A robot hand holds a full paper cup, 0.5 kg in all, by closing two fingers under its rim; this is the driven one of the pair, 300 a year. Its pivot is a fixed steel sleeve of 7.95 mm, with 10.2 mm between the palm's face and a washer. The driving finger has 20 teeth of module 1 and its axis is 20 mm away. With the cup held, the cup's centre lies 61 mm ahead of the pivot and 10 mm toward the other finger. The wall there is 86 mm across, and the rim 90. A rubber pad 1.5 mm thick, covering 36° of the cup, is bonded on. The finger swings 8° outward to free the cup and 14° inward when empty. Steam and coffee reach it.

The finger joins a gear, a bent arm and an arc round the cup in one piece. At 300 a year, printing it in nylon powder avoids a mould; it is then smoothed and painted against coffee.

It needs the driver's 20 teeth of module 1, so that both fingers swing equally. The gear is 10 mm high, which leaves 0.2 mm of end play, and its bore is reamed to 8 mm for 0.05 mm of play on the sleeve. Tilted by that play over 10 mm, the pad, 69 mm out, droops about 0.35 mm.

The jaw is an arc of 6 × 6 mm with an inner radius of 44.1 mm, so that the pad's face meets the cup at 42.6 mm, under the rim. Each finger carries 2.45 N; about 42 mm away, where the arc meets the arm, the stress is 2.45 × 42 / 36 = 2.9 MPa, low for nylon.

The model, in CadQuery:

```python
"""Left finger. The right finger sits on the servo's horn, and its teeth turn the left one."""

from math import acos, cos, degrees, radians, sin, tan
import cadquery as cq

CUP_BODY_D = 86
MODULE = 1
HAND = 98
FINGER_X = 10
FINGER_Y = 37
FINGER_Z = (-12.5, -6.5)
FINGER_GEAR_Z = (-16.5, -6.5)
FINGER_TEETH = 20
GRIP_R = CUP_BODY_D / 2 - 0.4  # the pads close under the cup's rim, which lies on them
PAD_T = 1.5
JOURNAL_D = 8


def teeth(count, z, backlash=0.1, phase=0, tip=1, root=1.25):
    """An involute spur gear of 20 degrees with a tooth at the angle phase."""
    r = count * MODULE / 2
    base = r * cos(radians(20))
    top, foot = r + tip * MODULE, r - root * MODULE
    low = max(base, foot)

    def involute(a):
        return tan(a) - a

    def half(radius):
        return radians(90 / count) - backlash / (2 * r) + involute(radians(20)) - involute(acos(min(base / radius, 1)))

    def point(radius, side, step=0):
        a = radians(phase + 360 * step / count + side * degrees(half(radius)))
        return (radius * cos(a), radius * sin(a))

    gear = cq.Workplane("XY", origin=(0, 0, z[0])).moveTo(*point(foot, -1))
    for k in range(count):
        if k:
            gear = gear.lineTo(*point(foot, -1, k))
        if foot < low:
            gear = gear.lineTo(*point(low, -1, k))
        gear = (
            gear.threePointArc(point((low + top) / 2, -1, k), point(top, -1, k))
            .lineTo(*point(top, 1, k))
            .threePointArc(point((low + top) / 2, 1, k), point(low, 1, k))
        )
        if foot < low:
            gear = gear.lineTo(*point(foot, 1, k))
    return gear.close().extrude(z[1] - z[0])


GRIP_CENTRE = (-FINGER_X, FINGER_Y - HAND)  # the cup's centre, from the right finger's pivot


def jaw(radii, angles):
    """An arc about the cup, as high as a finger."""
    return (
        cq.Workplane("XZ", origin=(*GRIP_CENTRE, 0))
        .polyline([(radii[0], FINGER_Z[0]), (radii[1], FINGER_Z[0]), (radii[1], FINGER_Z[1]), (radii[0], FINGER_Z[1])])
        .close()
        .revolve(angles[1] - angles[0], (0, 0, 0), (0, 1, 0))
        .rotate((*GRIP_CENTRE, 0), (*GRIP_CENTRE, 1), angles[0])
    )


arm = (
    cq.Workplane("XY", origin=(0, 0, FINGER_Z[0]))
    .polyline([(-1, -7), (5.5, -19), (13, -21.5), (24, -27.5), (10.5, -4), (7, 0)])
    .close()
    .extrude(FINGER_Z[1] - FINGER_Z[0])
)

journal = (
    cq.Workplane("XY", origin=(0, 0, FINGER_GEAR_Z[0]))
    .circle(JOURNAL_D / 2)
    .extrude(FINGER_GEAR_Z[1] - FINGER_GEAR_Z[0])
)

finger = (
    teeth(FINGER_TEETH, FINGER_GEAR_Z, 0.15, 180 / FINGER_TEETH)
    .union(jaw((GRIP_R + PAD_T, GRIP_R + PAD_T + 6), (-20, 66)))
    .union(arm)
    .cut(journal)
    .mirror("YZ")
)

result = finger
```
